A seated robot's waist drive and wiring need a cover that looks like a pelvis, and this is its front half, which bears no load; 50 a year are needed. From the waist axis and the seat surface, x forward: a seat plate 8 mm thick has M4 threads at x = -13, 104 mm to each side, and sends two arms forward to the hips, whose axes lie at x = 121, 55 mm up, with round thighs of 45 mm radius that begin 51 mm from the middle. The rear half meets this one at x = 3 and is held by M4 screws through floors 4 mm thick, which bear at x = -71, 72 mm to each side at 28 mm height and 64 mm to each side at 100 mm, while the torso's rim, 174 by 154 mm, turns 60 degrees each way at 143.6 mm height, and no finger may get in under it. The torso's frame turns with the rim and reaches down inside it to 116 mm height, where it sweeps a circle of 155 mm.

This shape wraps round two hips, a plate and a drive, and no mould pays at this volume. I print it in PA12 with 2.5 mm walls and paint it.

Hollows at the hips follow the thighs with 2.5 mm of air round them and 1.5 mm at their inner faces. Low openings let the seat plate's arms through.

Under the torso I close the top with a deck. Its upper face is at 140 mm, so the gap to the turning rim is about 4 mm at most, and a 158 mm hole in it leaves room for the waist and its cables.

Two tabs, 5 mm thick, lie on the seat plate and take the M4 screws. Four 12 mm posts reach back 74 mm from the seam and hold M4 inserts. The rear half is then screwed on from behind, out of the audience's sight, and comes off alone to reach the wiring.

The model, in build123d:

```python
"""Pelvis front. The waist axis stands at x = 5; heights are over the seat."""

import math
from bisect import bisect
from functools import cache
from itertools import accumulate
from build123d import *

class Sizes:
    def __init__(self, **sizes):
        self.__dict__.update(sizes)


WAIST_X = 5
SHOULDER_X, SHOULDER_Z = 42, 415
HIP_X, LEG_Y, HIP_Z = 126, 108, 55
CLEAR = {2: 2.2, 2.5: 2.9, 3: 3.4, 4: 4.5, 5: 5.5, 6: 6.6, 8: 9, 10: 10.2}
WALL = 2.5
SEAM_X = 8
HAUNCH_Y = 135
PELVIS = [(0.5, -131, 131, -121, 108, 2.5, 0), (14, -138, 138, -127, 115, 2.5, 0), (45, -139, 139, -126, 120, 2.5, 0), (82, -135, 135, -119, 121, 2.5, 0), (114, -124, 124, -107, 117, 2.4, 2), (133, -110, 110, -97, 109, 2.2, 4), (143, -98, 98, -90, 101, 2.1, 5)]
DECK_Z, DECK_HOLE = 140, 158  # closes the pelvis under the torso's rim, with a gap that takes no finger
SEAT_PLATE = 7.94
SOCKET_D = 84
PELVIS_SCREWS, PELVIS_POST_X = [(s * y, z) for y, z in ((72, 28), (64, 100)) for s in (-1, 1)], -66
PELVIS_TABS = [(-8, y) for y in (-104, 104)]
THIGH_W = 104
HIP_R = 44
HIP_BOSS = Sizes(d=64, rise=5)
X = Vector(1, 0, 0)
Z = Vector(0, 0, 1)
CUT, KEEP = Mode.SUBTRACT, Mode.INTERSECT
UPRIGHT = Plane((0, 0, 0), x_dir=Z, z_dir=X)
STANDING = (Align.CENTER, Align.CENTER, Align.MIN)


def side_plane(y):
    """Sketch plane with x and z as its axes; it extrudes toward -Y."""
    return Plane.XZ.offset(-y)


def rods(d, starts, way, length, mode=Mode.ADD):
    with Locations(*[Plane(Vector(p), z_dir=way) for p in starts]):
        Cylinder(d / 2, length, align=STANDING, mode=mode)


def block(xs, ys, zs, mode=Mode.ADD, on=Location()):
    with Locations(on * Pos(*(min(s) for s in (xs, ys, zs)))):
        Box(*(abs(b - a) for a, b in (xs, ys, zs)), align=Align.MIN, mode=mode)


def outline(points, plane=Plane.XY):
    """A polygon whose corners (u, v, radius) are rounded."""
    with BuildSketch() as sketch:
        Polygon(*[p[:2] for p in points], align=None)
        for u, v, r in (p for p in points if len(p) == 3):
            fillet(sketch.vertices().sort_by_distance((u, v, 0))[0], r)
    face = sketch.face()
    return plane * (face if face.normal_at().Z > 0 else -face)


def turned(profile, axis=Axis.Z, mode=Mode.ADD):
    """Revolves corners (radius, height) about Z, or (x, radius) about X."""
    revolve(outline(profile, Plane.XZ), axis, mode=mode)


def section(x, y0, y1, z0, z1, n, mid, slope, side):
    """The outline across X at x: y0 to y1 wide at height mid, z0 to z1 high. n: 2 an ellipse, 3 full, 6 nearly square; (above, below) if they differ. Both halves lean in from mid by slope, the draft."""
    y, half, edges = (y0 + y1) / 2, (y1 - y0) / 2, []
    for high, power in zip((z1 - mid, z0 - mid), n if isinstance(n, tuple) else (n, n)):
        if abs(high) < 1e-6:
            edges.append(Edge.make_line((x, y1, mid), (x, y0, mid)))
            continue
        lean = min(slope * abs(high), 0.6 * half)
        turns = [k * math.pi / 400 for k in range(401)]
        rise = [abs(math.sin(t)) ** (2 / power) if 0 < k < 400 else 0 for k, t in enumerate(turns)]
        fine = [Vector(x, y + (half - lean * r) * math.copysign(abs(math.cos(t)) ** (2 / power), math.cos(t)), mid + high * r) for t, r in zip(turns, rise)]
        run = [0, *accumulate((b - a).length for a, b in zip(fine, fine[1:]))]
        spots = [(bisect(run, s := run[-1] * k / 12) - 1, s) for k in range(1, 12)]
        points = [fine[0], *(fine[i] + (fine[i + 1] - fine[i]) * ((s - run[i]) / (run[i + 1] - run[i])) for i, s in spots), fine[-1]]
        ways = [Vector(0, -lean, way * high).normalized() * (run[-1] / 12) for way in (1, -1)]
        edges.append(Edge.make_spline(points, ways, parameters=list(range(13)), scale=False))
    return Wire([edges[side < 0], Edge.make_line((x, y0, mid), (x, y1, mid))] if side else edges)


def rounded(s, depth, how):
    """Rows that close the end s over depth: a "dome", a barrel about "y" or "z" (which narrows at its tip, for draft), or "flat" with an edge of that radius."""
    x, y0, y1, z0, z1, n, mid = s
    y, out = (y0 + y1) / 2, []
    for f in (0.12, 0.2, 0.3, 0.4, 0.5, 0.6, 0.7, 0.8, 0.87, 0.93, 0.97, 0.99, 1):
        fy, fz = {"dome": (f, f), "y": (1, f), "z": (f, 1 - (1 - f) ** 4 * 1.3), "flat": (1, 1)}[how]
        edge = abs(depth) * (1 - f) * (how == "flat")
        out.append((x + depth * (1 - math.sqrt(1 - f * f)), y + (y0 - y) * fy + edge, y + (y1 - y) * fy - edge, mid + (z0 - mid) * fz + edge, mid + (z1 - mid) * fz - edge, n, mid))
    return out


def even(rows):
    """Rows at even steps, on curves that pass through the given ones and never overshoot them: a loft through uneven sections bulges."""
    flat = [(*r[:5], *(r[5] if isinstance(r[5], tuple) else (r[5], r[5])), r[6]) for r in rows]
    steps = [math.hypot(b[0] - a[0], max(abs(v - u) for u, v in zip(a[1:5], b[1:5]))) for a, b in zip(flat, flat[1:])]
    rates = [[(v - u) / h for u, v in zip(a, b)] for a, b, h in zip(flat, flat[1:], steps)]
    slopes = [rates[0], *([2 * p * q / (p + q) if p * q > 0 else 0 for p, q in zip(a, b)] for a, b in zip(rates, rates[1:])), rates[-1]]
    out, count = [], min(max(round(sum(steps) / 15), 20), 40)
    for i in range(count):
        s, k = i * sum(steps) / (count - 1), 0
        while k < len(steps) - 1 and s > steps[k]:
            s, k = s - steps[k], k + 1
        t, h = s / steps[k], steps[k]
        r = [(1 + 2 * t) * (1 - t) ** 2 * a + t * (1 - t) ** 2 * h * p + t * t * (3 - 2 * t) * b + t * t * (t - 1) * h * q for a, b, p, q in zip(flat[k], flat[k + 1], slopes[k], slopes[k + 1])]
        out.append((*r[:5], (r[5], r[6]), r[7]))
    return out


def laid(rows, wall, start, end, past):
    rows = [(*r[:5], r[5] if len(r) > 5 else 2.5, r[6] if len(r) > 6 else (r[3] + r[4]) / 2) for r in rows]
    if wall:
        slope = lambda k, i: (rows[min(k + 1, len(rows) - 1)][i] - rows[max(k - 1, 0)][i]) / (rows[min(k + 1, len(rows) - 1)][0] - rows[max(k - 1, 0)][0])
        rows = [(r[0], *(r[i] + wall * math.hypot(1, slope(k, i)) * (1 if i % 2 else -1) for i in range(1, 5)), *r[5:]) for k, r in enumerate(rows)]
    for way, how in ((1, start), (-1, end)):
        first, rest = (rows[0], rows[1:]) if way > 0 else (rows[-1], rows[-2::-1])
        first = (first[0] + way * (wall if how else -past * bool(wall)), *first[1:])
        rows = ((rounded(first, way * max(how[0] - wall, 1), how[1]) if how else [first]) + rest)[::way]
    return even(rows)


def body(rows, wall=0.0, start=None, end=None, side=0, past=1.0, draft=0, at=Plane.XY):
    """A smooth solid along X through rows (x, y0, y1, z0, z1, n, mid); n and mid may be left off; mid = z0 (a flat bottom) is for solid bodies with square or dome ends only.
    start, end: (depth, "dome", "y", "z" or "flat") closes that end inside the first or last x, round or with an edge radius, and the next row lies further in than depth; None cuts it square and leaves it open.
    With wall: the room inside, which runs past an open end. side: 1 or -1 gives only what lies above or below mid; a room then reaches 1 past it, so that a half shell is the one less the other. at: where X, Y and Z lie."""
    rows = [(*r[:6], r[6] - side * bool(wall)) for r in laid(rows, wall, start, end, past)]
    near = [(rows[max(k - 1, 0)], rows[min(k + 1, len(rows) - 1)]) for k in range(len(rows))]
    steep = [min(math.hypot(1, max(abs(b[1] - a[1]), abs(b[2] - a[2])) / (b[0] - a[0])), 4) for a, b in near]
    return Solid.make_loft([at * section(*r, math.tan(math.radians(draft)) * s, side) for r, s in zip(rows, steep)])


def make_ring(inner, outer, low, high, edge=0):
    with BuildPart() as part:
        turned([(inner / 2, low), (outer / 2, low), (outer / 2, high), (inner / 2, high)])
        if edge:
            chamfer(part.edges().filter_by(GeomType.CIRCLE), edge)
    return part.part


FAR = 900


def before_seam(gap=0, shoulders=False):
    """What lies in front of the seam. shoulders gives a torso's seam its step at the arms; the pelvis does without."""
    half = SOCKET_D / 2 + 0.8 - gap
    with BuildPart() as zone:
        block((SEAM_X - gap, FAR), (-FAR, FAR), (-FAR, FAR))
        for s in (-1, 1) * shoulders:
            block((-FAR, SHOULDER_X), (s * 125, s * FAR), (SHOULDER_Z - half, SHOULDER_Z + half), CUT)
    return zone.part


def front_half(shell, screws, post_x, shoulders=False):
    """With posts that reach back to post_x and take M4 inserts."""
    with BuildPart() as part:
        add(shell)
        add(before_seam(0, shoulders), mode=KEEP)
        rods(12, [(post_x, y, z) for y, z in screws], X, SEAM_X + 1 - post_x)
        insert_holes([(post_x, y, z) for y, z in screws], X)
    return part.part


def insert_holes(places, way):
    rods(5, places, way, 8, CUT)
    rods(4.4, places, way, 13, CUT)


def hip_hollows(extra, mode):
    r, inner = HIP_R + 3.5 + extra, LEG_Y - THIGH_W / 2 - HIP_BOSS.rise - 1.5 - extra
    for s in (-1, 1):
        extrude(outline([(HIP_X - r, HIP_Z - r, r - 1), (200, HIP_Z - r), (200, HIP_Z + r), (HIP_X - r, HIP_Z + r, r - 1)], side_plane(s * inner)), amount=-s * 120, mode=mode)


@cache
def pelvis_shell():
    with BuildPart() as room:
        add(body(PELVIS, WALL, at=UPRIGHT))
        block((-FAR, FAR), (WALL - HAUNCH_Y, HAUNCH_Y - WALL), (-10, FAR), KEEP)
        hip_hollows(WALL, CUT)
        add(Pos(X * WAIST_X) * make_ring(DECK_HOLE, FAR, DECK_Z - WALL, DECK_Z), mode=CUT)
        rods(13, [(SEAM_X, y, z) for y, z in PELVIS_SCREWS], X, 150, CUT)
        rods(14, [(PELVIS_POST_X, y, z) for y, z in PELVIS_SCREWS], -X, 100, CUT)
        for _, y in PELVIS_TABS:
            block((SEAM_X, 26), (math.copysign(abs(y) - 7, y), 2 * y), (SEAT_PLATE, SEAT_PLATE + 5), CUT)
    with BuildPart() as shell:
        add(body(PELVIS, at=UPRIGHT))
        block((-FAR, FAR), (-HAUNCH_Y, HAUNCH_Y), (-10, FAR), KEEP)
        hip_hollows(0, CUT)
        add(room.part, mode=CUT)
        for s in (-1, 1):  # over the arms of the seat plate
            block((32, 200), (s * 45, s * 140), (0, SEAT_PLATE + 1), CUT)
    return shell.part


with BuildPart() as part:
    add(front_half(pelvis_shell(), PELVIS_SCREWS, PELVIS_POST_X))
    for x, y in PELVIS_TABS:
        block((x - 7, SEAM_X + 1), (y - 7, y + 7), (SEAT_PLATE, SEAT_PLATE + 5))
    rods(CLEAR[4], [(x, y, 0) for x, y in PELVIS_TABS], Z, 20, CUT)

result = part.part
```
